A robot servo's upper case part closes the gearbox and carries a limb plate. Datum: the output axis, 5 mm below the seam; x toward the motor. The case below is 40.5 x 20 mm, from x = -10. Inside, the lid supports a 10 mm bearing at z = 16.5 to 19 and two 1.5 mm pins at x = 10.75 and 19.75, ending at z = 17.8; gears under them need stops at z = 14.7 and 16.2. An output wheel of 8.6 mm radius turns up to z = 12.9; a 2.4 mm thick lug on it, 7.4 mm out and up to z = 14.9, must be stopped 102 degrees either side of -x. The gear on the pin at x = 10.75 is 7.3 mm in radius from z = 13.1 to 16.1, with a 4.6 mm recess round its stop. The limb plate lies at z = 23.5, level with a 21.8 mm horn, with holes at (28.5, ±8) and (16, 0). Case screws also rise at (-8, ±8). All are 2 mm tapping screws; those at x = 28.5 run down through the lid into the case. Stall gives 0.73 N m at the plate and 50 N at the bearing. 160,000 are needed yearly.

The bearing, both pins and the limb plate all depend on this one piece, so it must be stiff and true. Glass-filled nylon, moulded in a two-plate tool, forms all their seats together.

The 20 mm case and the 8.6 mm wheel leave 1.4 mm a side: 1.1 mm of wall and 0.3 mm of air at the seam. Corner pillars hold the case screws. The bearing's seat is 0.04 mm tight, under a shoulder; the pins enter 4 mm bosses that also stop the gears.

Two ribs, tied to wall and ceiling, stop the output. Driven into them at stall, they take about 0.73 / 0.0063 = 116 N.

A pointed lug rises 5 mm above the face to bring the limb plate level with the horn. Its three screws take up to 28 N each at stall. The lug is cored from outside, and its rim is chamfered to guide forks on.

CAD program (build123d, mm):

```python
"""Lug lid."""

import math
from functools import cache
from build123d import *

PILOT = 1.6
LEAD_IN = 0.5  # chamfer on horns and lugs, which slide into the forks
CASE_NEAR, CASE_FAR, CASE_HALF, CASE_R = 10, 30.5, 10, 1.5
FACE = 18.5  # lid's and bottom's faces
SPAN = 23.5  # horns' and lugs' faces
LID_SEAM = 5
CASE_WALL, CASE_DRAFT, CASE_CHAMFER = 1.1, 0.6, 0.5
CEILING = 17.3  # inside lid and bottom
PILLAR = 4.2  # corner that a case screw runs in
SCREW_Y, NEAR_X, FAR_X, NOSE_X = 8, -8, 28.5, 16
SCREW_BORE, BORE_DRAFT = 2.1, 0.55  # the long screws' holes at their narrow end
LUG_TIP, LUG_SHOULDER = 11.8, 19.3
BOSS_D, BOSS_TOP = 12, 19.8  # collar round the axis, on lid and bottom
STAGES = [(0.3, 10, 50), (0.3, 12, 48), (0.4, 10, 35), (0.5, 10, 33)]  # module, pinion's and wheel's teeth, from the motor on: 231 to 1
WHEEL_Z = [(4.35, 5.35), (5.6, 7.1), (13.1, 16.1), (7.4, 12.9)]  # root stress at stall: 22, 47, 53 and 61 MPa; a third of that in steady use
THRUST_D = 4
PIN_X = STAGES[3][0] * sum(STAGES[3][1:]) / 2  # the moulds are corrected until the pins stand within 0.03; gears and pins are greased
MOTOR_X = PIN_X + STAGES[0][0] * sum(STAGES[0][1:]) / 2
PIN_D = 1.5
PIN_TOP = 17.8
PIN_BOSS_Z = (14.7, 16.2)  # the lid's bosses end here; the first reaches down into the third gear
SEAT_GRIP = 0.04
UPPER_BEARING, UPPER_BEARING_Z = (6, 10, 2.5), 16.5
TRAVEL, STOP_T, STOP_R = 102, 2.4, (5.2, 7.4)  # degrees each way; thickness of lug and ribs, and the radii between which they meet


def outline(corners):
    """A face through corners (x, y) or (x, y, radius), looking up."""
    points, ends = [Vector(c[:2]) for c in corners], []
    for before, here, after, corner in zip(points[-1:] + points[:-1], points, points[1:] + points[:1], corners):
        u, v, radius = (before - here).normalized(), (after - here).normalized(), (*corner, 0)[2]
        half = math.radians(u.get_angle(v)) / 2
        back = radius / math.tan(half)
        ends.append((here + u * back, here + (u + v).normalized() * (radius / math.sin(half) - radius), here + v * back))
    edges = []
    for (start, crown, end), following in zip(ends, ends[1:] + ends[:1]):
        if (end - start).length > 1e-6:
            edges.append(Edge.make_three_point_arc(start, crown, end))
        if (following[0] - end).length > 1e-6:
            edges.append(Edge.make_line(end, following[0]))
    face = Face(Wire(edges))
    return face if face.normal_at().Z > 0 else -face


def both_y(half):
    """Corners below the x axis, from left to right, and their mirror image."""
    return [*half, *[(x, -y, *rest) for x, y, *rest in half[::-1] if y]]


def moved_in(corners, amounts):
    """The counter-clockwise outline with each edge moved inward by its amount."""
    amounts = amounts if isinstance(amounts, list) else [amounts] * len(corners)
    normals = [Vector(a[1] - b[1], b[0] - a[0]).normalized() for a, b in zip(corners, corners[1:] + corners[:1])]
    moved = []
    for k, (x, y, *radius) in enumerate(corners):
        n, m, a, b = normals[k - 1], normals[k], amounts[k - 1], amounts[k]
        turn = n.cross(m).Z
        moved.append((x + (a * m.Y - b * n.Y) / turn, y + (b * n.X - a * m.X) / turn, *[r - math.copysign(1, turn) * a for r in radius]))
    return moved


def drafted(corners, leans, low, high, at=0, inset=0):
    """A solid from z = low to high that has the outline at z = at; its sides lean in by leans (degrees), inset inside their place."""
    leans = [math.radians(a) for a in (leans if isinstance(leans, list) else [leans] * len(corners))]
    with BuildPart() as body:
        loft([Plane.XY.offset(z) * outline(moved_in(corners, [inset / math.cos(a) + (z - at) * math.tan(a) for a in leans])) for z in (low, high)], ruled=True)
    return body.part


def tapered_off(corners, lean, low, high, at, size):
    """A drafted solid with a chamfer of that height round its top."""
    knee = high - size
    with BuildPart() as body:
        add(drafted(corners, lean, low, knee, at))
        add(drafted(moved_in(corners, (knee - at) * math.tan(math.radians(lean))), 40, knee, high, knee))
    return body.part


def box(x, y, z):
    """A block between two values on each axis."""
    return Solid.make_box(x[1] - x[0], y[1] - y[0], z[1] - z[0], Plane((x[0], y[0], z[0])))


def posts(places, d, low, high, lean=0):
    """Round posts or cores along z, d across at z = low, leaning in toward z = high."""
    planes = [Plane((x, y, low), z_dir=(0, 0, high - low)) for x, y in places]
    height = abs(high - low)
    return [Solid.make_cone(d / 2, d / 2 - height * math.tan(math.radians(lean)), height, p) if lean else Solid.make_cylinder(d / 2, height, p) for p in planes]


def lead_in(d, z, into, size=0.3, at=(0, 0)):
    """The chamfer at the mouth of a bore, which runs from that z up (into 1) or down."""
    return Solid.make_cone(d / 2 + size, d / 2 - 0.3, size + 0.3, Plane((*at, z), z_dir=(0, 0, into)))


AXIS = [(0, 0)]
NEAR_SCREWS = [(NEAR_X, -SCREW_Y), (NEAR_X, SCREW_Y)]
FAR_SCREWS = [(FAR_X, -SCREW_Y), (FAR_X, SCREW_Y)]
FOOT_PILOTS = [(NOSE_X, -SCREW_Y), (NOSE_X, SCREW_Y)]
GEAR_PINS = [(PIN_X, 0), (MOTOR_X, 0)]
CASE_OUTLINE = both_y([(-CASE_NEAR, -CASE_HALF, CASE_R), (CASE_FAR, -CASE_HALF, CASE_R)])
CASE_ROOM = both_y([(CASE_WALL - CASE_NEAR, PILLAR - CASE_HALF, 0.6), (PILLAR - CASE_NEAR, PILLAR - CASE_HALF, 1.6), (PILLAR - CASE_NEAR, CASE_WALL - CASE_HALF, 0.6),
                    (CASE_FAR - PILLAR, CASE_WALL - CASE_HALF, 0.6), (CASE_FAR - PILLAR, PILLAR - CASE_HALF, 1.6), (CASE_FAR - CASE_WALL, PILLAR - CASE_HALF, 0.6)])
LUG_OUTLINE = both_y([(LUG_TIP + 0.4, 0, 3), (LUG_SHOULDER + 1.2, -CASE_HALF - 0.5), (CASE_FAR + 1, -CASE_HALF - 0.5)])
LUG_POCKET = both_y([(18.4, -5.8, 0.8), (20.4, -8, 0.8), (CASE_FAR - PILLAR - 0.2, -8, 0.6), (CASE_FAR - PILLAR - 0.2, -5.6, 1), (CASE_FAR - 2, -5.6, 0.6)])


def case_cup(rim, lug):
    """What lid and bottom share, open end down: a drafted cup with corner pillars, the collar, and the lug."""
    with BuildPart() as cup:
        add(tapered_off(CASE_OUTLINE, CASE_DRAFT, rim, FACE, rim, CASE_CHAMFER))
        add(posts(AXIS, BOSS_D, FACE, BOSS_TOP))
        add(drafted(CASE_ROOM, CASE_DRAFT, rim, CEILING, rim), mode=Mode.SUBTRACT)
        if lug:
            add(tapered_off(LUG_OUTLINE, 1, FACE - 1, SPAN, FACE, LEAD_IN) & tapered_off(CASE_OUTLINE, CASE_DRAFT, rim, SPAN, rim, 0.3))
            add(drafted(LUG_POCKET, -1, FACE, SPAN, FACE), mode=Mode.SUBTRACT)
            add(posts([(NOSE_X, 0)], PILOT, SPAN, FACE - 0.4), mode=Mode.SUBTRACT)
        add(posts(FAR_SCREWS, SCREW_BORE, SPAN if lug else FACE, rim, -BORE_DRAFT), mode=Mode.SUBTRACT)
    return cup.part


def servo_lid(lug):
    bore, outside, width = UPPER_BEARING
    gear_low = WHEEL_Z[2][0]
    rib = drafted([(STOP_R[0], -1.5 * STOP_T, 1), (12, -1.5 * STOP_T), (12, -STOP_T / 2), (STOP_R[0], -STOP_T / 2)], -0.6, gear_low, CEILING + 0.5, gear_low)
    rib = Rot(Z=180 - TRAVEL) * rib & box((0, 10), (0, CASE_HALF - CASE_WALL / 2), (gear_low, FACE))
    with BuildPart() as lid:
        add(case_cup(LID_SEAM, lug))
        add(posts(AXIS, BOSS_D, UPPER_BEARING_Z, CEILING))  # bearing seat
        for pin, z in zip(GEAR_PINS, PIN_BOSS_Z):
            add(posts([pin], THRUST_D, z, CEILING))
            add([*posts([pin], PIN_D + 0.05, z, PIN_TOP + 0.05), lead_in(PIN_D + 0.05, z, 1, at=pin)], mode=Mode.SUBTRACT)
        add([rib, rib.mirror(Plane.XZ)])  # the stops, tied to wall and ceiling
        if not lug:
            add(posts([(x + 0.1, y * 0.97) for x, y in FOOT_PILOTS], 3.8, CEILING + 0.5, 12.4, 0.6))
            add(posts(FOOT_PILOTS, PILOT, FACE, 13.1), mode=Mode.SUBTRACT)  # screw pilots, only on a lid without the lug
            add(posts([(10.5, -5.2), (10.5, 5.2)], 1.6, FACE, FACE - 0.3), mode=Mode.SUBTRACT)  # dimples
        add(posts(AXIS, outside - SEAT_GRIP, UPPER_BEARING_Z, UPPER_BEARING_Z + width), mode=Mode.SUBTRACT)
        add(Solid.make_cone(outside / 2 + 0.2, outside / 2 - 0.1, 0.4, Plane.XY.offset(UPPER_BEARING_Z)), mode=Mode.SUBTRACT)  # lead-in
        add(posts(AXIS, bore + 2.4, UPPER_BEARING_Z, BOSS_TOP), mode=Mode.SUBTRACT)
        add(posts(NEAR_SCREWS, PILOT, LID_SEAM, LID_SEAM + 7), mode=Mode.SUBTRACT)
    return lid.part


@cache
def make_lug_lid():
    return servo_lid(True)


result = make_lug_lid()
```
